- Output shaft of a mower's wheel drive, between a gear and a toothed steel wheel.
- Z points out to the wheel, from the gear case's mounting face.
- Bearings, both 25 bore: 16005 at Z 2.5 to 10.5; 6005 at 28 to 40.
- Gear: bore 28, Z 13 to 27, 8 mm keyway; pressed on from the inner end.
- Rubber shaft seal: for 25 mm, Z 40.5 to 45.5.
- Wheel hub: bore 20, Z 47 to 71, 6 mm keyway, pulled on by an M8 × 20 screw through a 5 mm washer.
- Torque: 20 N m rated, 45 N m peak, reversing, 110 rpm.
- Ground load at 128 mm radius and up to Z 134: 280 N upright and 280 N sideways together.
- Mud and wet grass outside the seal.
- Quantity: 240 a year.

Bending decides the wheel end. At Z 47, where the 20 mm seat begins, the side force gives 280 × 0.128 = 36 N m and the upright load 280 × 0.087 = 24 N m. Together that is about 77 MPa before the step and the keyway raise it. It reverses with every turn, so I take heat-treated 42CrMo4 rather than mild steel. If the step's inner corner were sharp, a crack would start there, so it has a 0.4 mm radius, which the 0.5 mm chamfer in the hub's bore clears.

The shaft is turned from bar. A 32 mm collar, 1 mm long, separates the two halves: gear and inner bearing go on from one end, outer bearing from the other. The gear seat is 28.04 mm for a press fit. The outer 25 mm seat runs on to Z 47, so the seal has a track on the same diameter, and that track is hardened against grit. The seal's lip has to climb onto it from the 20 mm seat, and the 0.5 mm chamfer at Z 47 is too short and steep for that: it could cut the lip or fold it back. A 25 degree lead-in down to 22.5 mm would take 2.7 mm, and the seal ends only 1.5 mm from the step. So the seal is fitted over a thin tapered sleeve, which covers the wheel seat and the step and is then drawn out. The wheel's key goes in after that.

The wheel seat ends at Z 70, 1 mm short of the hub's face, so the washer clamps the hub and not the shaft. The M8 thread is 19 mm deep. Keyways are 4 mm deep at the gear and 3.5 mm at the wheel.

The part in FreeCAD (millimetres):

```python
"""Wheel shaft."""

import FreeCAD as App
import Part
from FreeCAD import Vector

TAP_DRILL = {4: 3.3, 6: 5, 8: 6.8, 16: 14.5}
SEAT_FIT = 0.01
PRESS_FIT = 0.04
LEAD_IN = 0.5
INNER_BEARING, WHEEL_BEARING = (25, 47, 8), (25, 47, 12)  # 16005 and 6005, 27.5 apart: a skid turn on two wheels asks 2.7 kN of their static 4.75 and 6.55
GEAR_FROM = 13
GEAR_BORE = 28
GEAR_HUB = 14
AXLE_D, AXLE_COLLAR_D, AXLE_COLLAR, AXLE_SHOULDER, AXLE_END = 20, 32, 1, 47, 70
AXLE_SHOULDER_R = 0.4  # in the shoulder's inner corner, against cracks; the chamfer in the hub's bore clears it
AXLE_THREAD_DEPTH, AXLE_DRILL_DEPTH = 19, 24
GEAR_KEY = (8, 14, 4)
WHEEL_KEY = (6, 20, 3.5)
GEAR_KEY_Z = 19
WHEEL_KEY_Z = 58.5
INNER_BEARING_Z = 2.5
WHEEL_BEARING_Z = GEAR_FROM + GEAR_HUB + AXLE_COLLAR


def turned(*profile):
    """Half a round piece's section, as (radius, z) corners, for revolving about Z."""
    points = [Vector(r, 0, z) for r, z in profile]
    return Part.Face(Part.makePolygon(points + points[:1]))


def stepped(*steps, bore=0):
    """A shaft's half section from (diameter, from, to) steps along rising Z, with a lead-in on each outside corner."""
    corners = [(bore / 2, steps[0][1])]
    for k, (d, start, end) in enumerate(steps):
        before = d - (steps[k - 1][0] if k else 0)
        after = d - (steps[k + 1][0] if k + 1 < len(steps) else 0)
        edge = min(LEAD_IN, (end - start) / 8)
        corners += [(d / 2 - edge, start), (d / 2, start + edge)] if before > 2 * edge else [(d / 2, start)]
        corners += [(d / 2, end - edge), (d / 2 - edge, end)] if after > 2 * edge else [(d / 2, end)]
    return [*corners, (bore / 2, steps[-1][2])]


def keyway(shaft_d, key, z):
    """The floor of a keyway on the shaft's +X side."""
    x = shaft_d / 2 - key[2]
    r = key[0] / 2
    low, high = z - key[1] / 2 + r, z + key[1] / 2 - r
    return Part.Face(Part.Wire([
        Part.LineSegment(Vector(x, r, low), Vector(x, r, high)).toShape(),
        Part.Arc(Vector(x, r, high), Vector(x, 0, high + r), Vector(x, -r, high)).toShape(),
        Part.LineSegment(Vector(x, -r, high), Vector(x, -r, low)).toShape(),
        Part.Arc(Vector(x, -r, low), Vector(x, 0, low - r), Vector(x, r, low)).toShape(),
    ]))


AXLE_STEPS = [(INNER_BEARING[0] + SEAT_FIT, INNER_BEARING_Z, INNER_BEARING_Z + INNER_BEARING[2]), (GEAR_BORE + PRESS_FIT, INNER_BEARING_Z + INNER_BEARING[2], GEAR_FROM + GEAR_HUB),
              (AXLE_COLLAR_D, GEAR_FROM + GEAR_HUB, WHEEL_BEARING_Z), (WHEEL_BEARING[0] + SEAT_FIT, WHEEL_BEARING_Z, AXLE_SHOULDER), (AXLE_D - 0.03, AXLE_SHOULDER, AXLE_END)]  # the seal passes the shoulder on a tapered sleeve

shaft = turned(*stepped(*AXLE_STEPS)).revolve(Vector(0, 0, 0), Vector(0, 0, 1), 360)
shaft = shaft.makeFillet(AXLE_SHOULDER_R, [e for e in shaft.Edges if isinstance(e.Curve, Part.Circle) and e.Curve.Radius < AXLE_D / 2 and abs(e.Curve.Center.z - AXLE_SHOULDER) < 0.01])
for d, key, z in ((GEAR_BORE, GEAR_KEY, GEAR_KEY_Z), (AXLE_D, WHEEL_KEY, WHEEL_KEY_Z)):
    shaft = shaft.cut(keyway(d, key, z).extrude(Vector(key[0], 0, 0)))
shaft = shaft.cut(Part.makeCylinder(4, AXLE_THREAD_DEPTH, Vector(0, 0, AXLE_END - AXLE_THREAD_DEPTH)))  # M8
shaft = shaft.cut(Part.makeCylinder(TAP_DRILL[8] / 2, AXLE_DRILL_DEPTH, Vector(0, 0, AXLE_END - AXLE_DRILL_DEPTH)))

result = shaft
Part.show(result)
```
